This gear takes the power of a 15 kW motor into a grinding head's gear case. The motor's flange face is the datum: its shaft points down, 42 mm in diameter and 110 mm long, with a 12 mm key, a shoulder at the flange and an M16 thread in its end. Four 34-tooth gears, module 4 and 20 degrees, stand round it at 108 mm centres, with their teeth between 135 and 170 mm below the datum. Torque is 97 N m, with peaks of 147 N m, at 1,470 rpm in oil. Motor and gear are lowered together, unseen, through a 92 mm bore. One is needed per machine, 100 a year.

A centre distance of 108 mm with 34 teeth leaves 20 teeth for this gear. Its tips are then 88 mm across and pass the 92 mm bore with 2 mm all round.

The mating teeth lie beyond the end of the shaft, so the gear has a long hub, 66 mm in diameter, that runs up to the motor's shoulder. The bore is 42.04 mm and keyed throughout. A screw in the shaft's end pulls the gear against the shoulder.

The teeth are 39 mm long and overlap their 35 mm partners by 2 mm at each end. Their lower ends have a 2 mm chamfer, because they must find the other gears blind.

At peak torque each mesh carries 147 / 0.04 / 4 = 920 N. The gear is turned, broached and hobbed from 16MnCr5, then case hardened against wear and ground. Between keyway and tooth root about 10 mm of steel remains.

The part in build123d (millimetres):

```python
"""Sun gear. The origin lies on its axis, 335 mm below the motor's flange face; z points up, toward the motor."""

from math import acos, atan2, cos, hypot, pi, radians, sin, tan
from build123d import *

MOTOR_Z = 335
MOTOR_SHAFT = (42, 110)
MODULE, BACKLASH = 4, 0.15
SUN = 20
GEAR_Z = (165, 200)
SLIP = 0.04
Z = Vector(0, 0, 1)
CUT = Mode.SUBTRACT


def outline(points, plane=Plane.XY):
    """A sketch through (x, y) or (x, y, corner radius)."""
    with BuildSketch(plane) as sketch:
        Polygon(*[p[:2] for p in points], align=None)
        for x, y, *radius in points:
            if radius and radius[0]:
                fillet(sketch.vertices().sort_by_distance((x, y, 0))[0], radius[0])
    return sketch.sketch


def block(x0, x1, y0, y1, z0, z1, mode=Mode.ADD):
    with Locations((min(x0, x1), min(y0, y1), min(z0, z1))):
        Box(abs(x1 - x0), abs(y1 - y0), abs(z1 - z0), align=Align.MIN, mode=mode)


def turned(profile, place=Location(), mode=Mode.ADD):
    """Revolves (diameter, z) or (diameter, z, chamfer) about z."""
    points, corner = [], [Vector(p[0] / 2, p[1]) for p in profile]
    for k, (d, z, *bevel) in enumerate(profile):
        near = (corner[k - 1], corner[(k + 1) % len(corner)]) if bevel else ()
        points += [tuple(corner[k] + (n - corner[k]).normalized() * bevel[0])[:2] for n in near] or [(d / 2, z)]
    revolve(place * outline(points, Plane.XZ), Axis(place), mode=mode)


def keyway(bore, z0, z1, width=12, depth=3.3):
    block(0, bore / 2 + depth, -width / 2, width / 2, z0, z1, CUT)


def flank(teeth):
    """Radius and half angle along one flank, as a 20 degree hob leaves it: the root fillet, then the involute."""
    pitch, angle, nose = MODULE * teeth / 2, radians(20), 0.25 * MODULE
    base, sunk = pitch * cos(angle), 1.25 * MODULE - nose
    beside = (pi * MODULE / 2 - BACKLASH) / 2 + sunk * tan(angle) + nose / cos(angle)
    root = []
    for k in range(6):
        lean = (pi / 2 - angle) * k / 5
        x, y = -sunk * tan(lean) - nose * sin(lean), pitch - sunk - nose * cos(lean)
        root.append((hypot(x, y), atan2(x, y) + (beside + sunk * tan(lean)) / pitch))
    radii = [root[-1][0] + (pitch + MODULE - root[-1][0]) * (k / 6) ** 1.4 for k in range(1, 7)]
    involute = lambda a: tan(a) - a
    return root + [(r, (pi * MODULE / 2 - BACKLASH) / (2 * pitch) + involute(angle) - involute(acos(base / r))) for r in radii]


def gear_teeth(teeth, z0, z1):
    """Cuts the gaps into a blank; a tooth points along +x."""
    side, step = flank(teeth), 2 * pi / teeth
    polar = lambda r, a: (r * cos(a), r * sin(a))
    low, high, clear = [polar(r, a) for r, a in side], [polar(r, step - a) for r, a in side], side[-1][0] + 3
    with BuildSketch(Plane.XY.offset(z0 - 0.01)) as gap:
        with BuildLine():
            Spline(*low)
            Polyline(low[-1], polar(clear, side[-1][1]), polar(clear, step - side[-1][1]), high[-1])
            Spline(*high)
            Line(high[0], low[0])
        make_face()
    cutter = extrude(gap.sketch, z1 - z0 + 0.02, Z, mode=Mode.PRIVATE)
    add([Rot(0, 0, 360 * k / teeth) * cutter for k in range(teeth)], mode=CUT)


def tip_d(teeth):
    return MODULE * (teeth + 2)


bore, low, high = MOTOR_SHAFT[0] + SLIP, GEAR_Z[0] - 2, GEAR_Z[1] + 2
with BuildPart() as sun:
    turned([(bore, low, 1), (tip_d(SUN), low, 2), (tip_d(SUN), high), (66, high), (66, MOTOR_Z, 1), (bore, MOTOR_Z, 1)])
    keyway(MOTOR_SHAFT[0], low, MOTOR_Z)
    gear_teeth(SUN, low, high)

result = sun.part
```
